- Turns a door key through 90° when a sliding rod pushes a roller past it.
- Datum: the key's axis. The key's shaft is 6 mm, and may be drilled.
- The roller, 8 mm in diameter, moves on a straight line 22 mm from that axis, from 22.75 mm on one side to 22.75 mm on the other.
- Along the axis there is free room from 5.5 to 12.5 mm above the mounting floor. The rod lies below it, up to 4.2 mm. The whole lever shifts 0.25 mm along the axis as the key turns.
- Below the axis, on the side away from the rod, a foot stands 12 mm off.
- Above the axis, a block fixed to the rod slides past the lever's tip, at the lever's own height. Its near face runs 40 mm from the axis.
- Worst load: one key jams and takes the rod's full 220 N.
- Clean room, dry or with a trace of grease, for years of daily cycles.
- 800 a year.

The roller runs on a straight line while the lever swings, so its distance from the axis changes from 22 to 31.65 mm. A slot takes up that change. It lets the roller's centre run from 21.5 to 32.15 mm, 0.5 mm spare at each end, and is 8.1 mm wide for the 8 mm roller.

At 45° the jam load across the slot is 220 / cos 45° = 311 N. The lever is 14 mm wide and 6 mm thick, which leaves two slot walls of 2.95 mm. The slot's closed end shares the load between them. Even as plain cantilevers, 10.15 mm long, each sees 155 × 10.15 / 8.7 = 181 MPa, a little under the 205 MPa yield of 304 stainless.

The 6 mm thickness fits the axial room with space for the 0.25 mm shift. The hub's 7 mm radius clears the foot. The tip reaches 32.15 + 7 = 39.15 mm from the axis, and clears the block on the rod by 0.85 mm.

Slot and 6.02 mm bore are milled in one set-up. A 2.48 mm cross hole takes a pressed 2.5 mm pin through the shaft, which cannot slip as a set screw could.

CAD program (OpenSCAD, mm):

```openscad
// Key lever. The key's axis is z; z = 0 is the face toward the rod, 6 mm above the mounting floor.

$fn = 96;

KEY_TURN = 90;
KEY_SHAFT = 6;
LEVER_T = 6;
LEVER_W = 14;
CROSS_PIN = 2.5;
ROLLER_D = 8;
ROD_RISE = 22;
LATCH = 2 * ROD_RISE * tan(KEY_TURN / 2);
LATCH_SPARE = 0.75;
PIN_PRESS = 0.02;

eps = 0.01;

module obround(start, end, width, limits) {
    translate([0, 0, limits[0]])
        linear_extrude(limits[1] - limits[0])
            hull()
                for (p = [start, end])
                    translate(p) circle(d = width);
}

reach = norm([ROD_RISE, LATCH / 2 + LATCH_SPARE]) + 0.5;

difference() {
    obround([0, 0], [reach, 0], LEVER_W, [0, LEVER_T]);

    obround([ROD_RISE - 0.5, 0], [reach, 0], ROLLER_D + 0.1, [-eps, LEVER_T + eps]);

    translate([0, 0, -eps])
        cylinder(d = KEY_SHAFT + 0.02, h = LEVER_T + 2 * eps);

    translate([0, 0, LEVER_T / 2])
        rotate([-90, 0, 0])
            cylinder(d = CROSS_PIN - PIN_PRESS, h = LEVER_W + 2 * eps, center = true);
}
```
